A camera swings inside this part, which itself rolls on a spindle at the front of a pipe crawler. Datum: the swing axis where it crosses the roll axis, y rearward, z up.
- Camera: 62 wide, its back a drum of 44.5 radius. It swings 90 degrees each way, and a 4 mm pin on its gear, 15 from the axis, needs a stop.
- Left pivot: bearing 24 x 5, seal 21 x 3. Right pivot: bearing 21 x 5, seal 19 x 3.
- Spindle: flange at y 78, spigot 16, 9 mm wire bore, four M3 screws on a 34 circle.
- Swing motor: 16 x 48 with a 7 mm pilot, lying across at y 56.3, z 18.3, shaft to the right.
- A gear turns on a 4 mm pin on the right, at y 36.5, z 4.7.
- Circuit board for the wires: 16 x 42, upright on the left cheek's outer face at y 30, on two M2 screws at z 17.5 and -17.5.
- Sealed covers close both sides.
- Clutches limit torque to about 1 N m. 10 m of water.
- 200 a year.

Both pivots and the spindle's face must stay in line, so the fork is one piece, milled from 6061-T6 and anodised.

The cheeks stand 64 apart and the throat is at y 45.5, which leaves 1 mm round the camera. Each cheek is 9 thick: 5 for the bearing, 3 for the seal and a 1 mm lip behind it. Both are fitted from outside.

The motor lies in a cross bore through the solid back, against a 3 mm wall on the right that takes its pilot and screws. A slot beside the bore leads the wires from the spindle's bore to the left side. The swing stop is an arc slot, 2.5 deep, in the right cheek. It lets the pin travel just over 90 degrees each way.

At the back are a 16 mm seat and an O-ring groove for the spindle. Finger grooves and small threads near the tips take accessories.

CAD program (FreeCAD, mm):

```python
"""Fork."""

import FreeCAD as App
import Part
from FreeCAD import Vector
from math import acos, cos, degrees, radians, sin, tan

SIDES = (1, -1)  # the robot's left, then its right; forward is -y
X = Vector(1, 0, 0)
Y = Vector(0, 1, 0)
Z = Vector(0, 0, 1)
LEAD_IN = 0.5
PITCH = {2: 0.4, 2.5: 0.45, 3: 0.5, 4: 0.7, 5: 0.8, 6: 1, 8: 1.25}
CLEARANCE = {2: 2.4, 2.5: 2.9, 3: 3.4, 4: 4.5, 5: 5.5, 6: 6.6, 8: 9}
SUNK_HEAD = 2.24  # ISO 10642 head, in diameters
GROOVE = {2: (2.7, 1.55), 1.5: (2.1, 1.15)}  # O-ring cord: width and depth of its groove
TIGHT = 0.02
BEARING = {"6002": (15, 32, 9), "6003": (17, 35, 10), "6902": (15, 28, 7), "6802": (15, 24, 5), "7901": (12, 24, 6), "708": (8, 22, 7), "6804": (20, 32, 7), "6801": (12, 21, 5)}
SEAT = {name: round(outside - TIGHT, 2) for name, (_, outside, _) in BEARING.items()}  # for an outer ring that is pressed into aluminium
SEAT |= {name: BEARING[name][1] - TIGHT / 2 for name in ("708", "6801", "6802", "6804")}  # small and thin rings take half of that
FINE_MODULE = 0.8
HEAD_PINION = 18
HEAD_WHEEL = 50
HEAD_IDLER = 42
SMALL_MOTOR_D = 16
SMALL_PILOT = 7
SMALL_SCREWS = [(s * 6, 0) for s in SIDES]
SPINDLE_BORE = 9
SPINDLE_SCREWS = [(17 * cos(radians(a)), 17 * sin(radians(a))) for a in range(45, 360, 90)]
FORK_BACK = 78
FORK_THROAT = 45.5
FORK_TIP = -53
FORK_X = 41
FORK_GAP = 32
FORK_Z = 36.5
FORK_CROWN = 43.5
GRIP_Y = -44
FORK_SCREWS = [(y, s * 31.5) for s in SIDES for y in (70, 21, -16)]
SWING_SPAN = 59.2
SWING_SLANT = 18
WIRE_Z = -4
STOP_R = 15
SMALL_DOWEL = 4
SWING_MOTOR = (SWING_SPAN * cos(radians(SWING_SLANT)), SWING_SPAN * sin(radians(SWING_SLANT)))
IDLER_REACH, IDLER_BACK = (FINE_MODULE * (HEAD_IDLER + teeth) / 2 for teeth in (HEAD_WHEEL, HEAD_PINION))
IDLER_ANGLE = SWING_SLANT - degrees(acos((IDLER_REACH**2 + SWING_SPAN**2 - IDLER_BACK**2) / (2 * IDLER_REACH * SWING_SPAN)))
SWING_IDLER = (IDLER_REACH * cos(radians(IDLER_ANGLE)), IDLER_REACH * sin(radians(IDLER_ANGLE)))
MOTOR_WALL = 3
TRUNNIONS = {1: ("6802", 13, 21), -1: ("6801", 10, 19)}  # on each side: bearing, spigot and the seal's outside
FORK_BOARD_Y = 30
FORK_BOARD_SCREWS = [(0, s * 17.5) for s in SIDES]


def on_side(way, x, points):
    """Places on a face across x, at (y, z); their z points out of the metal."""
    return [App.Placement(Vector(x, a, b), App.Rotation(Z, X * way)) for a, b in points]


def on_end(way, y, points):
    return [App.Placement(Vector(a, y, b), App.Rotation(Z, Y * way)) for a, b in points]


def shifted(points, a=0, b=0):
    return [(u + a, v + b) for u, v in points]


def mirrored(half):
    """An outline from its right half."""
    return [*half, *[(-p[0], *p[1:]) for p in half[::-1] if p[0]]]


def outline(*corners):
    """A face from corners (a, b) or (a, b, radius)."""
    points, ends, edges = [Vector(c[0], c[1], 0) for c in corners], [], []
    for k, (p, corner) in enumerate(zip(points, corners)):
        back, on = (points[k - 1] - p).normalize(), (points[(k + 1) % len(points)] - p).normalize()
        radius, half = corner[2] if len(corner) > 2 else 0, acos(max(-1, min(1, back.dot(on)))) / 2
        reach = radius / tan(half)
        ends.append((p + back * reach, p + (back + on).normalize() * (radius / sin(half) - radius) if radius else None, p + on * reach))
    for k, (start, middle, end) in enumerate(ends):
        if (start - ends[k - 1][2]).Length > 1e-6:
            edges.append(Part.LineSegment(ends[k - 1][2], start).toShape())
        if middle is not None:
            edges.append(Part.Arc(start, middle, end).toShape())
    return Part.Face(Part.Wire(edges))


def slab(rotation, amount, *corners):
    """An outline extruded by amount each way, then turned."""
    face = outline(*corners)
    face.translate(Vector(0, 0, -amount))
    body = face.extrude(Vector(0, 0, 2 * amount))
    return body.transformed(App.Placement(Vector(), rotation).toMatrix())


def upright_slot(x, y, z, span, width, depth):
    """A slot along z, with span between its centres, extruded along x."""
    r, low, high = width / 2, z - span / 2, z + span / 2
    edges = [
        Part.LineSegment(Vector(x, y + r, low), Vector(x, y + r, high)),
        Part.Arc(Vector(x, y + r, high), Vector(x, y, high + r), Vector(x, y - r, high)),
        Part.LineSegment(Vector(x, y - r, high), Vector(x, y - r, low)),
        Part.Arc(Vector(x, y - r, low), Vector(x, y, low - r), Vector(x, y + r, low)),
    ]
    return Part.Face(Part.Wire([e.toShape() for e in edges])).extrude(Vector(depth, 0, 0))


def turned(*profile):
    """A solid of revolution about z from corners (r, z)."""
    points = [Vector(r, 0, z) for r, z in profile]
    return Part.Face(Part.makePolygon(points + points[:1])).revolve(Vector(), Z, 360)


def tube(bore, outside, z0, z1):
    r, s = bore / 2, outside / 2
    return turned((r, z0), (s, z0), (s, z1), (r, z1))


def placed(tool, places):
    return [tool.transformed(place.toMatrix()) for place in places]


def holes(places, d, depth):
    return placed(Part.makeCylinder(d / 2, depth, Vector(0, 0, -depth)), places)


def seats(places, d, depth, lead=LEAD_IN):
    """Bores with a lead-in."""
    return placed(turned((0, 0), (d / 2 + lead, 0), (d / 2, -lead), (d / 2, -depth), (0, -depth)), places)


def sunk_holes(places, d, depth):
    head, r = SUNK_HEAD * d / 2, CLEARANCE[d] / 2
    return placed(turned((0, 0), (head, 0), (r, r - head), (r, -depth), (0, -depth)), places)


def thread_depth(d, grip):
    return round(grip + 1.6 * PITCH[d], 1)


def tapped_holes(places, d, grip):
    """Blind threads for screws that go in by grip, with the drilled hole under them."""
    pitch = PITCH[d]
    depth, core = thread_depth(d, grip), round((d - pitch) / 2, 3)
    end = round(depth + 1.7 * pitch, 1)
    return placed(turned((0, 0), (d / 2, 0), (d / 2, -depth), (core, -depth), (core, -end), (0, -end - core * tan(radians(20)))), places)


def reamed_holes(places, d, depth):
    """Blind dowel holes, with the drilled hole under them."""
    core = round(d - 0.2, 1) / 2
    return placed(turned((0, 0), (d / 2 + 0.3, 0), (d / 2, -0.3), (d / 2, -depth), (core, -depth), (core, -depth - 0.6), (0, -depth - 0.6 - core * tan(radians(20)))), places)


def round_groove(places, bore, cord):
    """The groove of a round O-ring of that bore."""
    width, depth = GROOVE[cord]
    return placed(tube(bore + cord - width, bore + cord + width, -depth, 0), places)


half = [(FORK_TIP, FORK_Z, 4), (FORK_THROAT - 5, FORK_Z, 6), (FORK_THROAT + 2, FORK_CROWN, 3), (FORK_BACK - 5, FORK_CROWN, 3), (FORK_BACK, FORK_Z - 1, 3)]
side = slab(App.Rotation(Vector(1, 1, 1), 120), FORK_X, *half, *[(y, -z, r) for y, z, r in half[::-1]])
front = slab(App.Rotation(X, 90), FORK_BACK,
             *mirrored([(26, -FORK_CROWN), (FORK_X - 3, -FORK_Z, 6), (FORK_X, -FORK_Z), (FORK_X, FORK_Z), (FORK_X - 3, FORK_Z, 6), (26, FORK_CROWN)]))
top = slab(App.Rotation(), FORK_CROWN + 1,
           *mirrored([(FORK_X - 1.5, FORK_TIP), (FORK_X, FORK_TIP + 1.5), (FORK_X, FORK_BACK)])[:-1], (1.5 - FORK_X, FORK_TIP), (-FORK_GAP - 1.5, FORK_TIP), (-FORK_GAP, FORK_TIP + 1.5),
           (-FORK_GAP, FORK_THROAT, 5.5), (FORK_GAP, FORK_THROAT, 5.5), (FORK_GAP, FORK_TIP + 1.5), (FORK_GAP + 1.5, FORK_TIP))
fork = side.common(front).common(top).removeSplitter()

for s in SIDES:
    axis = on_side(s, s * FORK_X, [(0, 0)])
    size, _, seal = TRUNNIONS[s]
    fork = fork.cut(seats(axis, SEAT[size], BEARING[size][2], 0.3))
    fork = fork.cut(holes(axis, seal, BEARING[size][2] + 3))
    fork = fork.cut(holes(axis, BEARING[size][0] + 1, FORK_X - FORK_GAP))
    fork = fork.cut(tapped_holes(on_side(s, s * FORK_X, FORK_SCREWS), 3, 6))
    # finger grooves and threads for accessories
    fork = fork.cut(upright_slot(s * FORK_X, GRIP_Y, 0, 46 - 8.4, 8.4, -s * 2.5))
    rim = [e for e in fork.Edges if abs(e.CenterOfMass.x - s * FORK_X) < 1e-3 and abs(e.CenterOfMass.y - GRIP_Y) < 4.3 and abs(e.CenterOfMass.z) < 24]
    fork = fork.makeChamfer(1, rim)
    fork = fork.cut(tapped_holes(on_side(s, s * FORK_X, [(GRIP_Y, t * 29) for t in SIDES]), 2.5, 4))

# swing motor and wires
fork = fork.cut(upright_slot(FORK_X, SWING_MOTOR[0], (SWING_MOTOR[1] + WIRE_Z) / 2, SWING_MOTOR[1] - WIRE_Z, SMALL_MOTOR_D + 1.4, -FORK_X + 2))
fork = fork.cut(holes(on_side(1, FORK_X, [SWING_MOTOR]), SMALL_MOTOR_D + 1, 2 * FORK_X - MOTOR_WALL))
fork = fork.cut(tapped_holes(on_side(1, FORK_X, shifted(FORK_BOARD_SCREWS, FORK_BOARD_Y)), 2, 3.4))
fork = fork.cut(holes(on_side(-1, -FORK_X, [(SWING_MOTOR[0], WIRE_Z)]), 14, FORK_X + 2))
fork = fork.cut(holes(on_side(-1, -FORK_X, [SWING_MOTOR]), SMALL_PILOT + 0.1, MOTOR_WALL))
fork = fork.cut(sunk_holes(on_side(-1, -FORK_X, shifted(SMALL_SCREWS, *SWING_MOTOR)), 2, MOTOR_WALL))
fork = fork.cut(reamed_holes(on_side(-1, -FORK_X, [SWING_IDLER]), SMALL_DOWEL - TIGHT, 5.8))

# the swing stop's slot, a half turn round the front
r = (SMALL_DOWEL + 0.4) / 2
inner, outer = STOP_R - r, STOP_R + r
stop = [
    Part.Arc(Vector(-FORK_X, 0, outer), Vector(-FORK_X, -outer, 0), Vector(-FORK_X, 0, -outer)),
    Part.Arc(Vector(-FORK_X, 0, -outer), Vector(-FORK_X, r, -STOP_R), Vector(-FORK_X, 0, -inner)),
    Part.Arc(Vector(-FORK_X, 0, -inner), Vector(-FORK_X, -inner, 0), Vector(-FORK_X, 0, inner)),
    Part.Arc(Vector(-FORK_X, 0, inner), Vector(-FORK_X, r, STOP_R), Vector(-FORK_X, 0, outer)),
]
fork = fork.cut(Part.Face(Part.Wire([e.toShape() for e in stop])).extrude(Vector(2.5, 0, 0)))

back = on_end(1, FORK_BACK, [(0, 0)])
fork = fork.cut(seats(back, 16, 2.5))
fork = fork.cut(holes(back, SPINDLE_BORE, FORK_BACK - SWING_MOTOR[0]))
fork = fork.cut(round_groove(back, 21, 1.5))
fork = fork.cut(tapped_holes(on_end(1, FORK_BACK, SPINDLE_SCREWS), 3, 6))

result = fork.removeSplitter()
Part.show(result)
```
